A clip-on table tennis net is held at each side by an arm lying on the table. Distances are outward from the table's edge and down from the playing surface.

- An 8 mm rubber pad lies between arm and table.
- A sprung lever, 32 mm wide, turns on a 6 mm rivet 12 mm out and 14 mm down. A second rivet, 30 mm out at the same height, limits its stroke. The lever presses up under the table with 150 N, 11 mm inside the edge.
- A net post stands on the arm, its back 139 mm out. An M5 clinch nut for a height screw, needing a 6.4 mm hole, sits 131 mm out.
- The net cord pulls inward with 45 N, 152 mm above the surface. It comes down 149 mm out and ends in a chain of 3.2 mm balls, to be hooked without tools.
- 20,000 a year.

The cord tries to tip the arm about its inner end. 45 N x 152 mm is 6.8 N·m, so the 150 N grip needs 46 mm of leverage and the arm must reach at least 57 mm over the table. I give it 65 mm.

One channel, 36 mm wide, is pressed from 1.5 mm sheet. Over the table its flanges are only 7.5 mm deep, 2 mm clear of the surface. If the whole reaction sits at the inner end, the bending there is 9.8 N·m, about 220 MPa. That is too close to the limit of S235, so the sheet is S355.

Outside the edge the flanges drop to 33 mm and form cheeks for both rivets, with 0.5 mm of play on each side of the lever. Farther out they are 12.5 mm deep.

A 3.8 mm hole lets a ball through and narrows to a 2.2 mm slot that holds it, with a 2.5 mm seat at 149 mm.

The part in CadQuery (millimetres):

```python
"""Clamp arm, drawn upside down: x runs outward from the table's edge, z down from the arm's top, 9.5 mm above the playing surface."""

import cadquery as cq

THIN_T = 1.5
RIVET_HOLE = 6.4

ARM_W = 36
TONGUE = 65
CHEEK = 39
ARM_END = 160
ROD_X = 131
CHAIN_X = 149
PIN_X = 12
STOP_PIN = 18
SPRING_SEAT = 22
PIN_DROP = THIN_T + SPRING_SEAT
ARM_SIDE = [(-TONGUE, 0), (-TONGUE, 7.5, 3), (0, 7.5, 0.8), (0, 33, 3), (CHEEK, 33, 3), (CHEEK, 12.5, 2), (ARM_END, 12.5, 4), (ARM_END, 0)]
KEYHOLE_X, KEYHOLE, CHAIN_SLOT, CHAIN_SEAT = CHAIN_X + 5.5, 3.8, 2.2, 2.5
CLINCH_HOLE = 6.4


def outline(corners, width):
    body = cq.Workplane("XZ").polyline([corner[:2] for corner in corners]).close().extrude(width, both=True)
    for x, z, *radius in corners:
        if radius:
            body = body.edges(cq.selectors.NearestToPointSelector((x, 0, z))).fillet(*radius)
    return body


def channel(width, t, side, pins=()):
    """U bent from sheet, its back on z = 0, with pin holes (x, z, d) in the flanges."""
    section = cq.Workplane("YZ", origin=(0, 0, 50))
    outer = section.rect(width, 100).extrude(200, both=True).edges("|X").fillet(2 * t)
    inner = section.rect(width - 2 * t, 100 - 2 * t).extrude(200, both=True).edges("|X").fillet(t)
    part = outer.cut(inner).intersect(outline(side, width))
    for x, z, d in pins:
        part = part.cut(cq.Workplane("XZ").moveTo(x, z).circle(d / 2).extrude(width, both=True))
    return part


arm = channel(ARM_W, THIN_T, ARM_SIDE, pins=[(x, PIN_DROP, RIVET_HOLE) for x in (PIN_X, PIN_X + STOP_PIN)])

openings = (
    cq.Workplane("XY")
    .moveTo(ROD_X, 0)
    .circle(CLINCH_HOLE / 2)
    .extrude(THIN_T)
    # the cord's ball chain hooks in here
    .moveTo(KEYHOLE_X, 0)
    .circle(KEYHOLE / 2)
    .extrude(THIN_T)
    .moveTo(CHAIN_X, 0)
    .circle(CHAIN_SEAT / 2)
    .extrude(THIN_T)
    .moveTo((CHAIN_X + KEYHOLE_X) / 2, 0)
    .slot2D(KEYHOLE_X - CHAIN_X + CHAIN_SLOT, CHAIN_SLOT)
    .extrude(THIN_T)
)

result = arm.cut(openings)
```
